- Guides the sliding spool of a pressure balancer in a shower valve, and leads hot and cold past it. Positions count along the axis from mid-length; both halves are alike, one for each supply.
- Spool: 303 stainless, 7.97 mm, sliding 1.8 mm each way. Its neck runs from 2.1 to 11.1 mm, and its end land from there to 13.1 mm.
- Closing a side must take no more than the stroke; at rest the outlet is half covered.
- Casing: bore 14.7 mm out to 7 mm, then 13.7 mm from 7.7 mm; end shoulders at 13.55 mm. Supply arrives from one side at about 3 to 7 mm and leaves from the opposite side beyond 9.4 mm.
- Seals to the casing: O-rings of 1 mm cord, 13 mm bore at 1.65 mm and 12 mm bore at 8.25 mm.
- It may sit at any angle in the casing.
- Water at 4 to 60 °C. Quantity: 50,000 a year.

The spool needs a round, hard bore that expands as it does, so this is 303 stainless too, with the bore ground to 8 mm. That gives 0.03 mm of play at any water temperature.

Each half has two rings of six 3.2 mm holes, at 5.3 and 11.1 mm. The outer ring is centred on the inner edge of the spool's end land, so it is half covered at rest, with 24 mm² open. The land needs 1.6 mm to cut it off from the supply, within the 1.8 mm stroke.

Galleries turned down to 9.4 mm run right round over both rings. Water therefore reaches every hole whatever the sleeve's angle. They leave a 0.7 mm wall.

The O-ring grooves are 1.3 mm wide, with roots that squeeze the cord 20 per cent. The outside steps from 14.5 to 13.5 mm to follow the casing, with 0.1 mm clearance a side, so the sleeve floats on its O-rings. At 27 mm long it fits between the end shoulders.

Holes are drilled before the bore is ground, which removes their burrs.

The model, in OpenSCAD:

```openscad
// Spool sleeve.

$fn = 96;

FINE_GLAND = 0.8;
FINE_GROOVE = 1.3;
LINER_RINGS = [[1.65, 13], [8.25, 12]];  // the spool sleeve; place and bore of its O-rings
LINER_HALF = 13.5;
LINER_PLAY = 0.2;
GALLERY_D = 9.4;
SUPPLY_GALLERY = [2.9, 7];
OUTLET_GALLERY = [9.4, LINER_HALF];
SUPPLY_X = 5.3;
METER_X = 11.1;
METER_D = 3.2;
METER_HOLES = 6;
SPOOL_BORE = 8;
INNER_BORE = LINER_RINGS[0][1] + 0.1 + 2 * FINE_GLAND;
OUTER_BORE = LINER_RINGS[1][1] + 0.1 + 2 * FINE_GLAND;
LINER_GROOVES = concat(
    [for (ring = LINER_RINGS) [ring[0] - FINE_GROOVE / 2, ring[0] + FINE_GROOVE / 2, ring[1] + 0.1]],
    [[SUPPLY_GALLERY[0], SUPPLY_GALLERY[1], GALLERY_D],
     [OUTLET_GALLERY[0], OUTLET_GALLERY[1], GALLERY_D]]
);  // from, to, root
LINER_OUTSIDE = [
    [(OUTER_BORE - LINER_PLAY) / 2, OUTLET_GALLERY[0]],
    [(OUTER_BORE - LINER_PLAY) / 2, SUPPLY_GALLERY[1]],
    [(INNER_BORE - LINER_PLAY) / 2, SUPPLY_GALLERY[0]]
];
eps = 0.01;

// Wall section of one half, from the middle of the sleeve to its end
module half_profile() {
    difference() {
        polygon(concat(
            [[SPOOL_BORE / 2, -eps], [SPOOL_BORE / 2, LINER_HALF], [GALLERY_D / 2, LINER_HALF]],
            LINER_OUTSIDE,
            [[LINER_OUTSIDE[2][0], -eps]]
        ));
        for (groove = LINER_GROOVES)
            translate([groove[2] / 2, groove[0]])
                square([INNER_BORE, groove[1] - groove[0]]);
    }
}

module drills() {
    for (x = [SUPPLY_X, METER_X], i = [0 : METER_HOLES / 2 - 1])
        translate([0, 0, x])
            rotate([0, 90, i * 360 / METER_HOLES])
                cylinder(d = METER_D, h = INNER_BORE, center = true);
}

difference() {
    rotate_extrude() {
        half_profile();
        mirror([0, 1]) half_profile();
    }
    drills();
    mirror([0, 0, 1]) drills();
}
```
